A pool robot's brush roller hangs between two hollow arms. This part closes the outer side of the undriven arm. Sizes in mm from the arm's pivot axis and the seam with its inner half: u toward the roller, z outward.

- Inner half: rim of radius 54 round the pivot and 28 round the roller, joined by tangents; roller axis at u = 114.7. Screws of 2.9 mm enter it at (46, ±38.5) and (97, 26.5).
- Pivot end: a washer and screw head stand up to z = 8.3.
- The roller's 12 mm shaft passes through and turns. A brush hub runs on it from z = 17 outward.
- The arm at the roller's other end houses a belt drive that stands 20 mm out from the seam. Both sides of the robot should match in shape.
- Knocks against pool walls; sun and chlorine. It comes off for service.
- 5,000 a year.

Two heights shape this cover. At the roller it must stay under the brush hub at 17 mm, so I stop at 16. At the pivot 8.3 mm of hardware would allow a low lid. But the sides should match, and the driven side needs 20 mm inside, a 3 mm wall and running room. I take 28 mm there, with a slope between the two levels.

The outline follows the inner half's rim, so the seam is flush. The high part's edge is bevelled in steps, and a tile joint has little to catch there.

ASA stands the sun, and a 3 mm moulded wall takes the knocks. The three screws sink into wells 6.4 mm wide and bear on 3 mm floors at the seam, so short screws reach the inner half and no head stands out. A 13 mm hole passes the turning 12 mm shaft with 0.5 mm all round.

The part in build123d (millimetres):

```python
"""Idle arm cover."""

import math
from functools import cache
from build123d import *

WALL = 3
FINE = 0.6
SMALL_CLEAR = 3.2
ARM_OUT = 28
ARM_NOSE = 16
ARM_R0 = 54
ARM_R1 = 28
ARM_L = 114.7
ARM_SCREWS_AT = [(46, 38.5), (46, -38.5), (97, 26.5)]
ROLLER_SHAFT = 12
UP = (0, 0, 1)
CUT = Mode.SUBTRACT


def tan(degrees):
    return math.tan(math.radians(degrees))


def polar(r, degrees):
    return r * math.cos(math.radians(degrees)), r * math.sin(math.radians(degrees))


def rounded(corners):
    """A polygon of (x, y) or (x, y, radius)."""
    points = [Vector(*c[:2]) for c in corners]
    turn = math.copysign(1, sum(a.cross(b).Z for a, b in zip(points, points[1:] + points[:1])))

    def wire(z=0, inset=0):
        runs = []
        for k, corner in enumerate(corners):
            a, b = (points[k] - points[k - 1]).normalized(), (points[(k + 1) % len(points)] - points[k]).normalized()
            tip = points[k] + Vector(0, 0, turn).cross(a + b) * (inset / (1 + a.dot(b))) + Vector(0, 0, z)
            if len(corner) == 2:
                runs.append([tip])
                continue
            bend = math.atan2(a.cross(b).Z * turn, a.dot(b))
            r = max(corner[2] - inset * math.copysign(1, bend), 0.4)
            reach = r * math.tan(abs(bend) / 2)
            runs.append([tip - a * reach, tip + (b - a).normalized() * (r / math.cos(bend / 2) - r), tip + b * reach])
        edges = []
        for run, following in zip(runs, runs[1:] + runs[:1]):
            edges += [Edge.make_three_point_arc(*run)] if len(run) == 3 else []
            edges += [Edge.make_line(run[-1], following[0])] if (run[-1] - following[0]).length > 1e-6 else []
        return Wire(edges)
    return wire


def teardrop(a, ra, b, rb):
    """Two circles and their tangents."""
    way = Vector(*b) - Vector(*a)
    lie, spread = math.degrees(math.atan2(way.Y, way.X)), math.degrees(math.acos((ra - rb) / way.length))

    def wire(z=0, inset=0):
        p = [Vector(*a, z) + Vector(*polar(ra - inset, lie + t)) for t in (spread, 180, -spread)]
        q = [Vector(*b, z) + Vector(*polar(rb - inset, lie + t)) for t in (-spread, 0, spread)]
        return Wire([Edge.make_three_point_arc(*p), Edge.make_line(p[2], q[0]), Edge.make_three_point_arc(*q), Edge.make_line(q[2], p[0])])
    return wire


def ruled(wires):
    """A straight loft through level wires, whose sides are true planes and cones wherever they can be."""
    def side(a, b):
        p, q, r, s = a @ 0, a @ 1, b @ 1, b @ 0
        if a.geom_type == GeomType.LINE and (q - p).normalized().cross((r - s).normalized()).length < 1e-9:
            return Face(Wire.make_polygon([p, q, r, s]))
        if a.geom_type == GeomType.CIRCLE and (a.arc_center - b.arc_center).cross(Vector(UP)).length < 1e-7 and (a % 0 - b % 0).length < 1e-7:
            return Face.revolve(Edge.make_line(p, s), math.degrees(a.length / a.radius), Axis(a.arc_center, (p - a.arc_center).cross(a % 0)))
        return Face.make_surface_from_curves(a, b)
    rims = [wire.edges() for wire in wires]
    sides = [side(a, b) for low, high in zip(rims, rims[1:]) for a, b in zip(low, high)]
    return Solid(Shell([Face(wires[0]), Face(wires[-1]), *sides]))


def stack(outline, levels, inset=0):
    """A ruled body through the outline at each (z, inset)."""
    return ruled([outline(z, inset + more) for z, more in levels])


def straight(outline, z0, z1, inset=0):
    return Solid.extrude(Face(outline(z0, inset)), (0, 0, z1 - z0))


def rod(at, way, d, length):
    return Solid.make_cylinder(d / 2, length, Plane(at, z_dir=way))


def peg(at, way, d, length, draft=FINE):
    """A boss or core pin, d across at its tip `at`, widening along `way`."""
    return Solid.make_cone(d / 2, d / 2 + length * tan(draft), length, Plane(at, z_dir=way))


ARM_OUTLINE = teardrop((0, 0), ARM_R0, (ARM_L, 0), ARM_R1)


@cache
def make_idle_arm_cover():
    """The arm's outer half: deep over the pivot, low under the brush hub."""
    @cache
    def body(inset):
        levels = [(-inset, 0), (ARM_NOSE - 3 - inset * 0.4, 0.3), (ARM_OUT - 8 - inset * 0.4, 0.5), (ARM_OUT - 2 - inset * 0.7, 3), (ARM_OUT - inset, 8)]
        side = rounded([(-60, -10), (150, -10), (150, ARM_NOSE), (86, ARM_NOSE), (58, ARM_OUT + 1), (-60, ARM_OUT + 1)])
        return stack(ARM_OUTLINE, levels, inset) & (Rot(90, 0, 0) * straight(side, -70, 70, inset))
    with BuildPart() as cover:
        add(body(0))
        add(body(WALL), mode=CUT)
        add([peg((u, v, 0), UP, 10, ARM_OUT) & body(1.5) for u, v in ARM_SCREWS_AT])
        add([peg((u, v, WALL), UP, 6.4, ARM_OUT) for u, v in ARM_SCREWS_AT] + [rod((u, v, 0), UP, SMALL_CLEAR, WALL) for u, v in ARM_SCREWS_AT], mode=CUT)
        add(rod((ARM_L, 0, 0), UP, ROLLER_SHAFT + 1, ARM_OUT), mode=CUT)
    return cover.part


result = make_idle_arm_cover()
```
